- Needed: 1,500 a year, one for each servo motor, to seal a connector box against the motor's rear end casting.
- Datum: the motor's axis; angles anticlockwise from the right, seen from the rear, hood upward.
- Casting's flat face: 110 mm round, with a lip 88 mm wide that rises to 64 mm above the axis. Pockets 8 mm across for rod heads open in it at radius 49.2 mm, at 45°, 135°, 225° and 315°.
- A centring ring, 83.9 mm across, stands 3.5 mm out of that face and enters a register 3.2 mm deep in the box. The faces must therefore stay more than 0.3 mm apart.
- Box rim: 91 mm round with a hood 86 mm wide and 64 mm high. Round the two lower screws it has ears 12 mm wide, which reach out to radius 55 mm.
- Three M4 screws at radius 49 mm, at 90°, 210° and 330°, pull the box down. They must stay tight over the years.
- Oil splash, dust, housing up to about 90 °C.

Flat faces and a plain outline suit sheet rubber cut on a steel-rule die, which costs little to make. Nitrile stands oil and this temperature.

The sheet is 1 mm thick. Rubber alone under the screws would creep and let them go slack, so the three screw holes are 8.8 mm across and grip 9 mm steel washers, 0.8 mm thick. The screws then clamp metal on metal, and the rubber is squeezed by 20%, no more. The 0.8 mm gap also keeps the centring ring 0.5 mm off the floor of its register.

The outline follows the casting's whole flat face, not just the box's rim. It has no holes at the rod heads, so it covers their pockets, including the two lower ones that lie outside the box. The 84.2 mm window slips over the centring ring, which places the gasket during assembly.

CAD program (CadQuery, mm):

```python
"""Box gasket."""

import math
import cadquery as cq

GASKET_T = 1
WASHER_D = 9
WASHER_GRIP = 0.2
BELL_D = 114
BELL_BEVEL_IN = 2
LIP_W = 92
LIP_TOP = 66
LIP_CORNER_R = 3
LIP_FLARE = ((46, 41), (50, 22))
BOX_PILOT_D = 84
COVER_R = 49
COVER_ANGLES = (90, 210, 330)
GASKET_WINDOW_D = BOX_PILOT_D + 0.2


def polar(r, angle):
    return r * math.cos(math.radians(angle)), r * math.sin(math.radians(angle))


def ring_of(r, angles):
    return [polar(r, a) for a in angles]


def lip(inset=0):
    x, top = LIP_W / 2 - inset, LIP_TOP - inset
    (_, knee), (foot_x, foot_y) = LIP_FLARE
    right = [(foot_x - inset, foot_y), (x, knee), (x, top)]
    return (
        cq.Workplane("XY")
        .polyline(right + [(-px, py) for px, py in reversed(right)])
        .close()
        .extrude(GASKET_T)
        .edges("|Z")
        .filter(lambda e: abs(e.Center().y - knee) < 0.01)
        .fillet(40 + inset)
        .edges("|Z")
        .filter(lambda e: abs(e.Center().y - top) < 0.01)
        .fillet(LIP_CORNER_R - inset)
    )


gasket = (
    cq.Workplane("XY")
    .circle(BELL_D / 2 - BELL_BEVEL_IN)
    .extrude(GASKET_T)
    .union(lip(BELL_BEVEL_IN))
)
openings = (
    cq.Workplane("XY")
    .circle(GASKET_WINDOW_D / 2)
    .extrude(GASKET_T)
)
washers = (
    cq.Workplane("XY")
    .pushPoints(ring_of(COVER_R, COVER_ANGLES))
    .circle((WASHER_D - WASHER_GRIP) / 2)
    .extrude(GASKET_T)
)

result = gasket.cut(openings).cut(washers)
```
